Under each rotor of a spraying drone a cover hides the motor's controller, whose lamp must be seen from below. I need the window that closes the cover's underside: 800 a year in green, plus 400 in red for the front arms.

Datum: the rotor's axis at the mount's flat underside, x outward. The cover's opening is 30 mm below. It is a 52 mm radius centred at x = 4, running in straight lines to a square end at x = -58 that is 53.8 mm wide.

The mount has M3 threads at (0, ±39.5). The cover has a 2 mm thick pad under each, with a 3.4 mm hole, and the same two M3 x 8 cap screws should hold cover and window. The circuit board is notched there: 14 mm wide, down to 33.5 mm from the axis. Hosing down, sunlight and grit are normal.

Polycarbonate is clear, doesn't shatter when grit hits it and is easy to tint, and 1,200 a year in two colours justify one injection mould. The grade must be UV-stabilised, as plain polycarbonate yellows and turns brittle in sunlight; the model doesn't specify any grade yet. Its weak spot is the spray: solvents in some crop sprays, and alkaline cleaners, craze it where it is stressed. So the drone should be rinsed with plain water, and a bent strip of the chosen grade has to survive the sprays in use before the mould is ordered.

The window is a 2 mm plate, 0.1 mm smaller than the opening all round, which leaves a gap for bonding. Its edge has 2° of draft.

Two hollow posts rise 28 mm from the plate's underside to the cover's pads. The screws go up inside them and press on a 2 mm floor at the top. So an 8 mm screw is long enough: 2 mm of post and 2 mm of cover leave 4 mm for the thread. The screws clamp the cover through the posts and don't bend the window. But the posts are open to the hose, and under bare heads water would creep through the 3.4 mm holes to the controller. So each head is bedded in a bead of alkoxy-cure silicone, which harms neither polycarbonate nor copper. The screw is tightened while the bead is wet, and gets a fresh one whenever it has been out.

The posts taper from 5.3 to 4.7 mm in radius, so they leave the mould easily and clear the floor of the board's notch by more than 1 mm. Core pins form their insides.

CAD program (CadQuery, mm):

```python
"""Pod lens."""

import math
import cadquery as cq

BOND = 0.1
MOUNT_WAIST = (-62, 25.5)
POD_R = 54
POD_SHIFT = 4
POD_H = 30
POD_WALL = 2
POD_TAIL = -60
POD_SCREWS = [(0, -39.5), (0, 39.5)]
LENS_T = 2
CLEAR = {3: 3.4, 4: 4.5, 5: 5.5, 6: 6.6}


def turned(profile, at=(0, 0, 0)):
    """Revolves (radius, height) corners about the upright line through at."""
    return cq.Workplane("XZ", origin=at).polyline(profile).close().revolve(360, (0, 0), (0, 1))


def teardrop(radius, shift, tail, half, z):
    """A circle drawn out toward the arm, where it is cut square."""
    reach, slant = math.hypot(shift - tail, half), math.atan2(half, tail - shift)
    angle = slant - math.acos(radius / reach)
    x, y = shift + radius * math.cos(angle), radius * math.sin(angle)
    return (
        cq.Workplane("XY", origin=(0, 0, z))
        .moveTo(x, -y)
        .threePointArc((shift + radius, 0), (x, y))
        .lineTo(tail, half)
        .lineTo(tail, -half)
        .close()
    )


def pod_plan(inset):
    """The pod's outline at its open end."""
    return teardrop(POD_R - inset, POD_SHIFT, POD_TAIL + inset, MOUNT_WAIST[1] + 3 - inset * 0.8, -POD_H)


height = POD_H - POD_WALL
# it is bonded into the cover from below
lens = pod_plan(POD_WALL + BOND).extrude(LENS_T, taper=2)
for x, y in POD_SCREWS:  # the posts are open below, so each screw's head is bedded in silicone
    post = turned([(0, 1), (5.3, 1), (4.7, height), (0, height)], (x, y, -POD_H))
    bore = turned(
        [
            (0, 0),
            (3.7, 0),
            (3.1, height - LENS_T),
            (CLEAR[3] / 2, height - LENS_T),
            (CLEAR[3] / 2, height),
            (0, height),
        ],
        (x, y, -POD_H),
    )
    lens = lens.union(post).cut(bore)

result = lens
```
